- Gives thread to the two screws that hold a trainer's screen head on its mast.
- The mast is a 40 mm square tube of stainless 304 with 3 mm walls. Datum: its top end.
- The M6 screws come through the patient-side wall, 13 and 34 mm below the datum. Each reaches 6.4 mm past that wall's inner face.
- A handlebar crosses the tube, its top edge 69 mm below the datum.
- Two leads, 5.5 and 4 mm thick, pass up through the same tube.
- The head carries about 3 kg with its arm and screen, and gets pushed whenever someone sets the screen.
- 400 a year.

Threads in the mast's own 3 mm wall would give an M6 screw only three turns, and rental staff will undo these screws more than once. A strip behind the wall solves that. At 6 mm thick it gives one full diameter of thread, and the screw just comes through it.

It is 14 mm wide, which leaves 4 mm beside each thread, and 44 mm long, flush with the tube's end where a welder can reach it. It stays 25 mm clear of the handlebar. Of the 34 mm inside the tube, 28 mm remains for the leads.

Stainless 304 welds to the mast without a rust line. The blank is laser cut and tapped in a jig. Two M6 screws through the wall hold it while it is welded, so that the holes meet those in the wall.

The model, in FreeCAD:

```python
"""Head strip. x runs up the mast, whose top end is at x = 120; z = 0 lies on the wall's inner face."""

import FreeCAD as App
import Part
from FreeCAD import Vector

MAST_HIGH = 120
HEAD_SCREWS = (86, 107)
NUT_STRIP = (14, 6)
HEAD_STRIP = (76, MAST_HIGH)


def drill(piece, diameter, places, start=-1, end=300):
    """Holes through the piece, at (x, y)."""
    return piece.cut([Part.makeCylinder(diameter / 2, end - start, Vector(x, y, start)) for x, y in places])


def slab(x, y, z):
    """A box between three pairs of coordinates."""
    return Part.makeBox(abs(x[1] - x[0]), abs(y[1] - y[0]), abs(z[1] - z[0]), Vector(min(x), min(y), min(z)))


run = HEAD_STRIP
screws = HEAD_SCREWS

strip = slab(run, (-NUT_STRIP[0] / 2, NUT_STRIP[0] / 2), (0, NUT_STRIP[1]))
strip = drill(strip, 6, [(x, 0) for x in screws])

result = strip
Part.show(result)
```
